Four small blocks tie the upper edges of a robot's side shells to the plate inside; 800 are needed a year.

Datum: the axis of an M4 thread in the plate, at the plate's top face.
- The plate is 4 mm aluminium and ends 9.6 mm outboard of the axis.
- The shell is 2.5 mm painted ABS. Its inner face stands 14.15 mm outboard of the axis and leans outward about 2° as it rises. No fastener may show outside.
- The shell with its blocks comes in from the side and is set down the last 6 mm. The screw is then driven from above; its head is 7.6 mm across.
- A person may lean on the shell: 100 N a block, inward or outward.
- Shells come off for service, so the joint to the plate must open again many times.

Since no fastener may show, the block is bonded to the shell and screwed to the plate: an angle with a foot and an upright. Sintered nylon suits it, because the upright's face must follow the shell's lean, and 800 small pieces fill a powder bed well.

The foot is 6 thick and lies flat on the plate, with a 4.5 hole for the M4 screw. The upright begins 5.5 from the axis, so the screw's head, 3.8 in radius, has 1.7 to spare, and it slopes back to 8 at the top to make way for the key.

Its outer face reaches 14 from the axis at the bottom and follows the lean above, leaving a 0.15 glue line. At 20 high and 22 wide, that face carries 100 N at about 100 / 440 = 0.23 MPa in a straight pull, which suits a bond to ABS.

The part in FreeCAD (millimetres):

```python
"""Side block. An angle that lies on the plate, with its screw hole at the origin and x toward the shell."""

import FreeCAD as App
import Part
from FreeCAD import Vector

CLEAR = {3: 3.4, 4: 4.5, 5: 5.5, 6: 6.6}  # ISO 273 clearance holes
LUG_W, LUG_T, LUG_REACH = 22, 6, 14

low, high = 0, 20
# How far from its screw hole the block's outer face lies, at low and high; it follows the shell, a glue line short of it.
a, b = LUG_REACH, 14.713

points = [(-6, 0), (a, low), (b, high), (8, high), (5.5, LUG_T), (-6, LUG_T), (-6, 0)]
profile = Part.Face(Part.makePolygon([Vector(x, -LUG_W / 2, z) for x, z in points]))
part = profile.extrude(Vector(0, LUG_W, 0))
part = part.cut(Part.makeCylinder(CLEAR[4] / 2, high + 2, Vector(0, 0, -1)))

result = part
Part.show(result)
```
